A hand-turned screw moves the front jaw of a small engraving vice. This part passes the screw's thrust to the jaw. Heights are from the screw's axis.

- Screw: steel, M10 x 1.5, left-hand, horizontal.
- Jaw: an upright blind hole, 15.05 mm across, opens downward at +10 mm and ends at +23.3 mm. It crosses the screw's axis squarely.
- Bed: below the jaw the part travels in a channel 16 mm wide, with its floor at −8 mm.
- Thrust: about 830 N along the screw, which is 500 N of clamping plus the jaw's friction.
- The screw mustn't bind if the jaw sits slightly high or askew.
- Chips and little oil; it should wear before the screw does.
- 500 a year.

A round pin suits the jaw's round hole. It can turn and shift in height there, so the screw lines it up and doesn't bind. I turn it from C360 brass, which runs well on steel and is the cheaper piece to wear out.

The pin is 15 mm across and 30.5 mm long, from −7.5 to +23 mm. That leaves 0.5 mm over the channel's floor and at each side, and puts 13 mm of it in the jaw.

The M10 left-hand thread goes straight across. Even at the thread's flanks the round pin leaves about 11 mm of it, or seven turns, so 830 N gives some 5 MPa on the thread. Bending is greatest at the jaw's mouth: 830 × 10 / 331 = 25 MPa, which is low for this brass. Both ends have 0.5 mm chamfers; the upper one leads into the hole.

The part in build123d (millimetres):

```python
"""Front jaw nut."""

import math
from typing import NamedTuple
from build123d import *

CHANNEL_Z = 27
VICE_SCREW_Z = 35
VICE_SCREW_D = 10
JAW_NUT_D = 15
JAW_NUT_TOP = 58
BACK = (0, 1, 0)
PITCH = {2: 0.4, 2.5: 0.45, 3: 0.5, 4: 0.7, 5: 0.8, 6: 1, 8: 1.25, 10: 1.5}
DRILL_POINT = 140
ADD = Mode.ADD
CUT = Mode.SUBTRACT


class Holes(NamedTuple):
    """A pattern of holes. kind: drill, flat (flat-bottomed), tap, ream, bore or sink (a lead-in alone); at: their mouths; way: into the piece."""
    kind: str
    d: float
    depth: float
    way: tuple
    at: list
    through: bool = False
    sink: float = 0  # 90 degree countersink or lead-in
    recess: tuple = ()  # counterbore: diameter, depth
    fine: float = 0  # a thread's pitch, if it isn't the coarse one

    @property
    def pitch(self):
        return self.fine or PITCH.get(self.d, 0)


def tan(degrees):
    return math.tan(math.radians(degrees))


def outline(points, plane=Plane.XY, r=0):
    """A closed polygon, its corners rounded by r."""
    with BuildSketch(plane) as sketch:
        with BuildLine():
            Polyline(*points, close=True)
        make_face()
        if r:
            fillet(sketch.vertices(), r)
    return sketch.sketch


def turned(profile, mode=ADD):
    """A profile of (diameter, z), revolved about z."""
    return revolve(outline([(d / 2, z) for d, z in profile], Plane.XZ), Axis.Z, mode=mode)


def spun(profile, at, way):
    """A solid of revolution: (radius, distance along way from the point at)."""
    plane = Plane(at, z_dir=way)
    face = Face(Wire.make_polygon([plane.from_local_coords((r, 0, s)) for r, s in profile]))
    return Solid.revolve(face, 360, Axis(at, way))


def drill(*patterns):
    """Cuts patterns of holes. Threads are plain at the major diameter; a blind one has three pitches of core hole under it."""
    for h in patterns:
        r, point = h.d / 2, tan(90 - DRILL_POINT / 2)
        mouth = [(h.sink / 2, 0), (r, h.sink / 2 - r)] if h.sink else [(r, 0)]
        if h.recess:
            mouth = [(h.recess[0] / 2, 0), (h.recess[0] / 2, h.recess[1]), (r, h.recess[1])]
        if h.through or h.kind in ("flat", "bore"):
            end = [(r, h.depth), (0, h.depth)]
        elif h.kind == "drill":
            end = [(r, h.depth), (0, h.depth + r * point)]
        else:
            core, more = (round(h.d - h.pitch, 2) / 2, 3 * h.pitch) if h.kind == "tap" else (round(h.d - 0.2, 1) / 2, 1)
            end = [(r, h.depth), (core, h.depth), (core, h.depth + more), (0, h.depth + more + core * point)]
        add([spun([(0, 0), *mouth, *end], at, h.way) for at in h.at], mode=CUT)


JAW_NUT_Z = (CHANNEL_Z + 0.5 - VICE_SCREW_Z, JAW_NUT_TOP - VICE_SCREW_Z)
JAW_NUT_HOLES = {"thread": Holes("tap", VICE_SCREW_D, JAW_NUT_D, BACK, [(0, -JAW_NUT_D / 2, 0)], True)}

(low, top), d = JAW_NUT_Z, JAW_NUT_D
with BuildPart() as part:
    turned([(0, low), (d - 1, low), (d, low + 0.5), (d, top - 0.5), (d - 1, top), (0, top)])
    drill(*JAW_NUT_HOLES.values())

result = part.part
```
